- The hand of a toy robot, lit from inside by a lamp in the forearm. It doesn't move at the wrist.
- Datum: centre of the wrist opening, with z pointing up into the forearm.
- The forearm is two shells that close on the hand from front and back. Their opening is 8.0 mm deep front to back, and 9.0 mm wide at the seam, narrowing to 8.6 mm at front and back. Behind it, from z 1.6 to 3.1 mm, lies a pocket 8.8 mm wide and 10.6 mm deep.
- A 3 mm lamp on the axis points down; its tip is at z 0.4 mm.
- Nothing limits the room below the wrist.
- A child may pull the hand with 90 N along z, and it must stay on.
- Used indoors, handled by children from three up; 400,000 a year.

The lamp must shine through the whole hand and a child will pull on it, so I choose blue polycarbonate, injection moulded.

The neck is 8.4 by 7.8 mm and ends in a flange 10.4 mm deep and 1.25 mm thick at the seam, which the forearm's shells trap without a screw. Each side of the flange takes 45 N about 0.7 mm from its root. Draft leaves the root 1.17 mm thick, so that is 32 N mm on 1.9 mm³, or 17 MPa, where PC yields near 60. The neck's 1.1 mm wall under the flange is worse off: the pull acts 1.27 mm from its middle, which is 57 N mm on 1.8 mm³, or 32 MPa. With 5 MPa of plain tension that makes 37 MPa at most, and the hand stays on.

A slide cores the palm through the wrist. The hollow gives the lamp room, keeps walls of 1.1 mm or more at the neck and takes the middle out of a palm 11 mm deep. About 5 mm stays solid beside it and in the fingers. That is thick for PC: it cools slowly and may show sinks or voids. The slide can't be wider than the neck lets out, so the gate goes on the palm's thick edge, large enough to keep packing it as it cools, and the first mouldings are to be sawn through to look for voids. A narrower pocket carries on toward the fingers.

The fingers are set off by steps in depth and the knuckles by a shallow groove. Both face front or back, so the two mould halves form them.

The part in build123d (millimetres):

```python
"""Hand."""

import math
from functools import cache
from build123d import *

FRONT, REAR = -1, 1
DRAFT = 1
HAND = [(4.8, -0.2, 0.8), (8.2, -9.4, 3), (5.4, -14.6, 4), (-2.8, -20.8, 1.4), (-5.6, -17.2, 1.2), (-0.6, -12.4, 1.5), (-2.8, -9, 1), (-6.4, -13.8, 1.2), (-9, -11, 1.2), (-5.4, -0.2, 0.8)]
FINGER_STEP, FINGER_STEP_Y = [(0.2, -20.5, 0), (-4.3, -15.1, 0), (-8, -18, 0), (-3.5, -23.6, 0)], 2.7
KNUCKLES = [(9, -9, 0), (9, -9.9, 0), (-1.6, -12.3, 0), (-1.6, -11.4, 0)]
HAND_DEPTH = 5.5
CUFF_HALF = (4.2, 3.9)
CUFF_FLANGE = 5.2


def rect(x0, x1, z0, z1, r=0):
    return [(x0, z0, r), (x1, z0, r), (x1, z1, r), (x0, z1, r)]


def roundings(corners, y, inset):
    """For each corner of an outline across Y at y, drawn in by inset: where its arc starts, the corner, where its arc ends, and its turn."""
    points = [Vector(x, y, z) for x, z, _ in corners]
    count = len(points)
    sense = math.copysign(1, sum(a.X * b.Z - b.X * a.Z for a, b in zip(points, points[1:] + points[:1])))
    ways = [(b - a).normalized() for a, b in zip(points, points[1:] + points[:1])]
    inward = [Vector(-w.Z, 0, w.X) * sense for w in ways]
    points = [p + (inward[k - 1] + inward[k]) * (inset / (1 + inward[k - 1].dot(inward[k]))) for k, p in enumerate(points)]
    turns = [math.atan2(ways[k].dot(inward[k - 1]), ways[k].dot(ways[k - 1])) for k in range(count)]
    legs = [max(r - math.copysign(1, t) * inset, 0.3) * math.tan(abs(t) / 2) if r else 0 for (_, _, r), t in zip(corners, turns)]
    room = [min(1, 0.98 * (points[(k + 1) % count] - points[k]).length / max(legs[k] + legs[(k + 1) % count], 1e-9)) for k in range(count)]
    legs = [leg * min(room[k - 1], room[k]) for k, leg in enumerate(legs)]
    return [(p - ways[k - 1] * legs[k], p, p + ways[k] * legs[k], turns[k]) for k, p in enumerate(points)]


def outline(corners, y=0, inset=0):
    arcs, edges = roundings(corners, y, inset), []
    for (start, corner, end, _), (after, *_) in zip(arcs, arcs[1:] + arcs[:1]):
        if start != corner:
            edges.append(Edge.make_tangent_arc(start, (corner - start).normalized(), end))
        edges.append(Edge.make_line(end, after))
    return Wire(edges)


def prism(corners, y0, y1, draft=DRAFT, inset=0):
    """The outline from y0 to y1, narrowing by the draft (widening, if that is negative)."""
    return Solid.make_loft([outline(corners, y0, inset), outline(corners, y1, inset + abs(y1 - y0) * math.tan(math.radians(draft)))], ruled=True)


def column(corners, z0, z1, draft=DRAFT, inset=0):
    """A prism along Z; the corners are (x, y, radius)."""
    return prism([(x, -y, r) for x, y, r in corners], z0, z1, draft, inset).rotate(Axis.X, 90)


def pillow(corners, depth, edge, side, wall=0):
    """Half of a limb segment: its outline at the seam, rounding in by edge to a flat face at depth. With wall, the room inside it."""
    depth, edge, lean = depth - wall, edge - 0.8 * wall, 0.03 + 0.005 * wall
    profile = [(side * depth * s, wall + lean * depth * s + edge * bend) for s, bend in ((-0.1 if wall else 0, 0), (0.62, 0), (0.93, 0.35), (1, 1))]
    rings = [roundings(corners, *level) for level in profile]
    faces = [Face(outline(corners, *profile[k])) for k in (0, -1)]
    for k, (*_, turn) in enumerate(rings[0]):
        faces.append(Face.make_bezier_surface([ring[k][:3] for ring in rings], [[1, math.cos(turn / 2), 1]] * len(rings)))
        faces.append(Face.make_bezier_surface([(ring[k - 1][2], ring[k][0]) for ring in rings]))
    return Solid(Shell(faces))


def palm_hollow():
    u, v = CUFF_HALF
    return column(rect(-u + 1.2, u - 1.1, -v + 1.1, v - 1.1, 0.8), 4, -7.4, DRAFT) + column(rect(0.6, u - 1.4, -v + 1.4, v - 1.4, 0.6), -7, -13, DRAFT)


@cache
def make_hand():
    u, v = CUFF_HALF
    with BuildPart() as hand:
        add([pillow(HAND, HAND_DEPTH, 0.9, side) for side in (FRONT, REAR)])
        for side in (FRONT, REAR):
            add(prism(rect(-u, u, -1.5, 2.9), 0, side * v, 0.6))
            add(prism(rect(-u, u, 1.65, 2.9), 0, side * CUFF_FLANGE, 0.6))
            add([prism(FINGER_STEP, side * FINGER_STEP_Y, side * (HAND_DEPTH + 1), -3), prism(KNUCKLES, side * (HAND_DEPTH - 0.4), side * (HAND_DEPTH + 1), -15)], mode=Mode.SUBTRACT)
        add(palm_hollow(), mode=Mode.SUBTRACT)
    return hand.part


result = make_hand()
```
